We need one piece to roof the battery bay of a toy quadcopter and locate everything around it. Millimetres from the craft's centre: x right, y forward, z up.

- Circuit board: underside z 0, 1.4 screws at (±14, ±13.6) into posts with tops at z −3.3. The bay's walls, inner faces x ±12.3, end at the same height.
- Battery: 20 × 36 × 7.5, centre y 2.2, underside z −11.4.
- Stowed connector: y −19, 14 long across, top z −3.4.
- Door: 2.4 pivots at y 21.8, z −8.6, ending at x ±13.1, lie in open-topped notches. Shut, its posts reach z −3.4 at y −13.6. At 90° open its tails stand at y 17.5 and must stop.
- Slide switch: x 18.6, 8.5 long in y, top z −8.5, to be kept down.
- Air-pressure sensor: under the board at (0, −11.5), 0.95 high; a foam pad 6 × 6 × 2.5 must press on it.

Yearly need: 100,000.

Nearly every neighbour wants a stop or a spacer, so I make a 0.7 mm plate at z −3.3 and let ribs do the rest. Nylon, injection moulded, takes the door's knocks, and everything draws straight up or down.

Four bosses with 1.6 mm holes lift the board to z 0, and its own screws clamp the plate. Side guides 20.6 mm apart and end stops 36.6 mm apart hold the battery with 0.3 mm to spare on each side; the guides have a lead-in. Two lugs, 14.4 mm apart, keep the connector from sliding.

Ribs come down to 0.1 mm above the pivots and shut them in their notches. The door's posts meet the plate when it is shut, and its tails meet the front edge at y 17.5 when it is open. Props beside the bay stand between switch and board. The foam's seat leaves 1.65 mm under the sensor, so the 2.5 mm pad is squeezed. Two large windows save mass.

The model, in CadQuery:

```python
"""Board plate. Roof of the battery bay: it carries the board, guides the battery, stops the door both ways, and shuts the pivots and the switch in."""

import math
import cadquery as cq

WALL = 0.7  # thin-wall moulding, for the flying mass
DRAFT = 1
CLEAR = 1.6
BOSS_D = 2.8
PLAY = 0.2
RIB = 0.7
PIVOT_Y = 21.8
PIVOT_Z = -8.6
PIVOT_D = 2.4
TAIL_TOP = -4.3
PLATE_WINDOWS = (-7.5, 7.5)
PLATE_WINDOW_L = 13
BAY_X, BAY_TOP = 12.3, -3.3  # inner face and top of the bay's walls
BATTERY = (20, 36, 7.5)
BATTERY_Y = 2.2
GUIDES_Y, GUIDE_PLAY, STOP_LOW = (-8, 6), 0.6, -8.5  # ribs at the battery's sides; depth of these and of its end stops
POWER_PLUG = (5.6, 3.8)
POWER_Y = -19
SOCKET_L = 7.5
PLUG_L = 6.5
BOARD_W = 35
BOARD_Z = 0
BOARD_HOLES, EAR_R = [(x, y) for x in (-14, 14) for y in (-13.6, 13.6)], 2.3
BARO_AT = (0, -11.5)
FOAM = (6, 2.5)
SWITCH_AT = (18.6, 0, -12)
SMALL_SLIDE = (8.5, 3.7, 3.5, (2, 1.5, 3), 2, 2.5)  # length, width, height, lever, travel, pin pitch


def lean(height, angle):
    return abs(height) * math.tan(math.radians(angle))


def place(solid, points):
    """Copies of a solid at those points."""
    return cq.Workplane("XY").pushPoints(points).eachpoint(lambda loc: solid.moved(loc))


def slab(w, l, r, points):
    """Rounded rectangles, as thick as the plate and level with it."""
    sheet = cq.Workplane("XY", origin=(0, 0, BAY_TOP))
    return sheet.pushPoints(points).rect(w, l).extrude(WALL).edges("|Z").fillet(r)


def post(d, tip, root, points, draft=DRAFT):
    """Round bosses or holes along z: d across at the tip, wider by the draft toward the root."""
    height = abs(root - tip)
    cone = cq.Solid.makeCone(
        d / 2, d / 2 + lean(height, draft), height, cq.Vector(0, 0, tip), cq.Vector(0, 0, root - tip)
    )
    return place(cone, points)


def rib(w, l, tip, root, points, draft=DRAFT):
    """Square ribs along z: w by l at the tip, wider by the draft toward the root."""
    more = 2 * lean(root - tip, draft)
    body = (
        cq.Workplane("XY", origin=(0, 0, tip))
        .rect(w, l)
        .workplane(offset=root - tip)
        .rect(w + more, l + more)
        .loft(ruled=True)
    )
    return place(body.val(), points)


def radial(outline, width, angle=0, draft=0.5):
    """A side view (r, z) that points out from the z axis at that angle, so wide at z = 0."""
    flanks = [[(r, s * (width / 2 - z * lean(1, draft)), z) for r, z in outline] for s in (1, -1)]
    solid = cq.Solid.makeLoft([cq.Wire.makePolygon(flank, close=True) for flank in flanks], True)
    return cq.Workplane(obj=solid).rotate((0, 0, 0), (0, 0, 1), angle)


top, stop, rear = BAY_TOP + WALL, PIVOT_Y - (TAIL_TOP - PIVOT_Z), POWER_Y - POWER_PLUG[1] / 2 + 0.4
props = [(BOARD_W / 2, s * (SMALL_SLIDE[0] / 2 - 0.6)) for s in (-1, 1)]
sheet = cq.Workplane("XY", origin=(0, 0, BAY_TOP))

plate = (
    slab(2 * BAY_X + 2 * WALL, stop - rear, 1, [(0, (stop + rear) / 2)])
    # tongue for the battery's front stop
    .union(slab(9, 2 * (BATTERY_Y + BATTERY[1] / 2 + 1.2 - stop), 0.5, [(0, stop)]))
    # fingers over the pivots
    .union(slab(2.6, 10, 0.5, [(s * (BAY_X + 1.1), PIVOT_Y - 3.5) for s in (-1, 1)]))
    .union(sheet.pushPoints([(x - 1.5, y) for x, y in props]).rect(7, 1.6).extrude(WALL))
    .union(sheet.pushPoints(BOARD_HOLES).circle(EAR_R).extrude(WALL))
    .cut(slab(2 * BAY_X - 5, PLATE_WINDOW_L, 2, [(0, y) for y in PLATE_WINDOWS]))
    # seat of the barometer's foam
    .union(slab(FOAM[0] + 1, FOAM[0] + 1, 1, [BARO_AT]))
)

plate = plate.union(post(BOSS_D + 0.4, BOARD_Z, top, BOARD_HOLES))
plate = plate.cut(post(CLEAR, BOARD_Z, BAY_TOP, BOARD_HOLES))

pivots = [(s * (2 * BAY_X + WALL - 0.1) / 2, PIVOT_Y) for s in (-1, 1)]
plate = plate.union(rib(WALL, PIVOT_D - PLAY, PIVOT_Z + PIVOT_D / 2 + PLAY / 2, BAY_TOP, pivots, 0.5))

# stops at both ends of the battery
ends = [(0, BATTERY_Y + s * (BATTERY[1] + 1.3) / 2) for s in (-1, 1)]
plate = plate.union(rib(8, RIB, STOP_LOW, BAY_TOP, ends, 0.5))

# side guides, with a lead-in
side = (BATTERY[0] + GUIDE_PLAY) / 2
guide = [(side, BAY_TOP), (side + 0.05, STOP_LOW + 1.5), (side + 0.7, STOP_LOW), (side + 1.15, STOP_LOW), (side + 1.2, BAY_TOP)]
for y in GUIDES_Y:
    for angle in (0, 180):
        plate = plate.union(radial(guide, 3, angle, -0.5).translate((0, y, 0)))

# lugs at the ends of the stowed plug
lugs = [(s * (SOCKET_L + PLUG_L + RIB + 0.4) / 2, POWER_Y) for s in (-1, 1)]
plate = plate.union(rib(RIB, 2.4, BAY_TOP - 1.1, BAY_TOP, lugs, 0.5))

# props between the switch and the board
plate = plate.union(rib(3.2, 0.8, SWITCH_AT[2] + SMALL_SLIDE[2] + PLAY / 2, BAY_TOP, props, 0.5))
plate = plate.union(rib(3.2, 0.8, BOARD_Z, top, props, 0.5))

result = plate
```
